Two racks of module 1.5 and 20° pressure angle run in opposite directions in a gripper, their pitch lines 18 mm either side of a fixed 10 mm pin. The gear between them makes both jaws move equally. It swings through 127° per stroke in a greased chamber 42 mm wide, with 16.2 mm between two shim rings. A drawn-cup needle bearing, 14 mm outside and 12 mm long, carries it on the pin. When one jaw is blocked, each rack loads a tooth with 1,344 N. Yearly need: 50.

A pitch radius of 18 mm at module 1.5 means 24 teeth and a tip diameter of 39 mm, which leaves 1.5 mm all round in the chamber. I use nearly all the height, 16 mm, and keep 0.2 mm of end play.

The tooth root then sees 1,344 / (16 × 1.5 × 0.337) = 166 MPa. Case-hardened 16MnCr5 bears that, and its hard flanks suit a gear that always swings over the same teeth. It is turned and hobbed, then hardened and ground.

The teeth are thinned by 0.06 mm, and those of the racks likewise. This gives 0.12 mm of backlash, so the gear cannot jam between two racks, while the jaws still centre closely. The bore runs straight through at 13.98 mm: a thin-walled needle cup gets its roundness from a press fit in a stiff seat.

The part in CadQuery (millimetres):

```python
"""Pinion."""

import math
import cadquery as cq

BOTH = (-1, 1)
PRESS = 0.02  # a hole that keeps its dowel is reamed under size
LEAD = 0.5  # lead-in of seats and reamed holes
MODULE, TEETH, PRESSURE_ANGLE, BACKLASH, GEAR_W = 1.5, 24, 20, 0.06, 16
NEEDLE_D = 14
PITCH_R = MODULE * TEETH / 2


def polar(r, angle):
    return r * math.cos(angle), r * math.sin(angle)


def make_pinion():
    angle = math.radians(PRESSURE_ANGLE)
    base, tip, root = PITCH_R * math.cos(angle), PITCH_R + MODULE, PITCH_R - 1.25 * MODULE
    step = 2 * math.pi / TEETH

    def flank(r, side, turn):
        lean = math.acos(min(base / r, 1))
        half = (math.pi * MODULE / 2 - BACKLASH) / (2 * PITCH_R) + math.tan(angle) - angle - math.tan(lean) + lean
        return polar(r, turn + side * half)

    right, left = BOTH
    profile = cq.Workplane("XY").moveTo(*flank(root, right, 0))
    for i in range(TEETH):
        turn = i * step
        profile = (
            profile.lineTo(*flank(base, right, turn))
            .threePointArc(flank(PITCH_R, right, turn), flank(tip, right, turn))
            .threePointArc(polar(tip, turn), flank(tip, left, turn))
            .threePointArc(flank(PITCH_R, left, turn), flank(base, left, turn))
            .lineTo(*flank(root, left, turn))
            .threePointArc(polar(root, turn + step / 2), flank(root, right, turn + step))
        )

    seat = NEEDLE_D - PRESS
    return (
        profile.close()
        .extrude(GEAR_W)
        .faces(">Z")
        .workplane(origin=(0, 0, GEAR_W))
        .cskHole(seat, seat + 2 * LEAD, 90)  # seat of HK1012, N6
    )


result = make_pinion()
```
